A rider turns a knob under the fork leg to move a needle high up inside a hollow rod. We need the link between the two, 1,000 a year.

Take the floor of the knob's 3.5 mm bore as the datum. An M3 set screw in the knob can grip the link 4 mm up. Above the knob it passes through a screw with a 3.7 mm bore, then a rod with a 6 mm bore.

The needle's lower end is 205.7 mm up when shut and moves 3 mm down over six turns. It has a hexagon socket, 3.05 mm across flats and 9 mm deep, with a 5.4 mm funnel at the mouth. The link must turn the needle at every setting while the needle slides along it.

The fitter pushes it in blind from below, after the fork is closed. Torque is only the friction of small O-rings. Water can reach the lower end.

Stock hexagon bar, 3 mm across flats, does the whole job. It drives the needle, slides in its socket and gives the set screw a flat, with no milling. Its corners measure 3.46 mm, so it passes the 3.7 mm screw bore. The material is 303 stainless, because the lower end gets wet.

The length is 211.2 mm. That puts 5.5 mm in the socket when the needle is shut and 8.5 mm when it is fully open, 0.5 mm short of the socket's floor. The stem therefore never loses its drive and never pushes the needle.

The only machining is on the upper end. It is turned to a 45° point that takes 1.2 mm off the corners and leaves a tip about 1 mm across. The tip finds the needle's funnel when the stem is pushed in blind, and a small turn of the knob lines up the flats.

The model, in CadQuery:

```python
"""Stem."""

from math import cos, radians
import cadquery as cq

AXLE_Z = 16.5
EAR_TOP = 14.5
FLARE_R = 10.5
FLOOR_H = 4
WASHER_H = 1
HOLLOW_HEAD_H = 26
DAMPER_L = 203
STUD_L = 12
NEEDLE_L = 26
STEM_AF = 3
STEM_POINT = 1.2
STEM_GRIP = 5.5
KNOB_L = 11
KNOB_FLOOR = 1.5
KNOB_PLAY = 0.2
SOCKET_BASE = EAR_TOP + FLARE_R
FLOOR_Z = AXLE_Z + SOCKET_BASE + FLOOR_H
DAMPER_TOP = FLOOR_Z + DAMPER_L
NEEDLE_Z = DAMPER_TOP - STUD_L
FOOT_Z = FLOOR_Z - FLOOR_H - WASHER_H
CUP_Z = FOOT_Z - HOLLOW_HEAD_H
KNOB_Z = CUP_Z - KNOB_PLAY - KNOB_L
STEM_L = NEEDLE_Z - NEEDLE_L + STEM_GRIP - KNOB_Z - KNOB_FLOOR


def taper(d0, z0, d1, z1):
    return (
        cq.Workplane("XZ")
        .polyline([(0, z0), (d0 / 2, z0), (d1 / 2, z1), (0, z1)])
        .close()
        .revolve(360, (0, 0, 0), (0, 1, 0))
    )


def hexagon(af, z0, z1):
    return (
        cq.Workplane("XY", origin=(0, 0, z0))
        .polygon(6, af / cos(radians(30)))
        .extrude(z1 - z0)
    )


tip = STEM_AF / cos(radians(30)) - 2 * STEM_POINT
stem = hexagon(STEM_AF, 0, STEM_L).intersect(taper(tip + 2 * STEM_L, 0, tip, STEM_L))

result = stem
```
